- Bottom of a splash-tight steel box for batteries and electrics in an outdoor carrier.
- x is from the machine's middle, y along it from mid-length.
- It lies on two rails, x 154 to 204 each side, on two 25 wide bearers between them at y ±40, and on a frame tube across their ends from y 571.
- M5 rivet nuts in the rails at x ±179 and y -100, -40, 40, 115, 200, 280 and 505 take the fastenings. Their heads are 7.9 across and stand 0.6 proud.
- Washers and spacers 15 across cover the holes.
- Steel side walls stand on it with outer faces at x ±198, from y -153 to 590. End walls have outer faces at y -125 and 545.
- A steel battery tray, 315 x 188, is joined on top at the origin; the batteries weigh 26 kg.
- Posts stand at x ±204, and a cover at y 597.
- 150 a year.

One flat sheet of 2 mm DC01 is enough, because rails and bearers carry the batteries' weight. It welds tightly to the thin walls, and it needs only laser cutting.

The sheet is 402 wide. That leaves 3 to the posts and a 3 mm ledge outside each side wall for the weld. Its 743 length matches the side walls and stops 7 short of the cover.

The rivet nuts' heads would hold the sheet off the rails, so all 14 holes drop over them. Holes of 8.5 would leave only 0.3 all round. That takes up 0.6 between the two rails' nuts, but welding the frame can shift these by 1, and then the sheet wouldn't go down. So the holes are 10. That leaves 1 all round and takes up 2 between the rails' nuts, and a washer that sits off centre still overlaps the sheet by over 1. The heads are lower than the sheet is thick, so the washers still press on the sheet.

Every hole lies over a rail and under a washer or spacer, which can be bedded in sealant. There are no other openings through which splashes could enter.

CAD program (CadQuery, mm):

```python
"""Floor. Its holes lie on the rails, and their washers are bedded in sealant."""

import cadquery as cq

SHEET_T = 2
FLOOR_HOLE = 10  # drops over the rivet nuts' heads, 7.9 across, with 1 to spare all round
RAIL = (50, 25, 2.5)  # rails, end members and posts
FRAME_X = 204  # outer faces of the rails
RAIL_X = FRAME_X - RAIL[0] / 2
POST_GAP = 3
BULKHEAD_Y = -125
WALL_FLANGE = 30  # folded outward along the top of each end wall
BOX_REAR, BOX_FRONT = BULKHEAD_Y + SHEET_T - WALL_FLANGE, 590  # floor and sides run on past the end walls
BOX_L = BOX_FRONT - BOX_REAR
BOX_Y = (BOX_FRONT + BOX_REAR) / 2
FLOOR_SCREWS_Y, PLATE_SCREWS_Y, CLIP_Y = (-100, 200), (280, 505), 115
BARS_Y = (-40, 40)
SIDES = (-1, 1)  # left, right
FLOOR_SCREWS = [(s * RAIL_X, y) for s in SIDES for y in FLOOR_SCREWS_Y]
PLATE_SCREWS = [(s * RAIL_X, y) for s in SIDES for y in PLATE_SCREWS_Y]
CLIP_SCREWS = [(s * RAIL_X, CLIP_Y) for s in SIDES]
RODS = [(s * RAIL_X, y) for y in BARS_Y for s in SIDES]

floor = (
    cq.Workplane("XY")
    .center(0, BOX_Y)
    .rect(2 * (FRAME_X - POST_GAP), BOX_L)
    .extrude(SHEET_T)
    .edges("|Z")
    .fillet(2)
)
holes = (
    cq.Workplane("XY")
    .pushPoints(FLOOR_SCREWS + CLIP_SCREWS + RODS + PLATE_SCREWS)
    .circle(FLOOR_HOLE / 2)
    .extrude(SHEET_T)
)

result = floor.cut(holes)
```
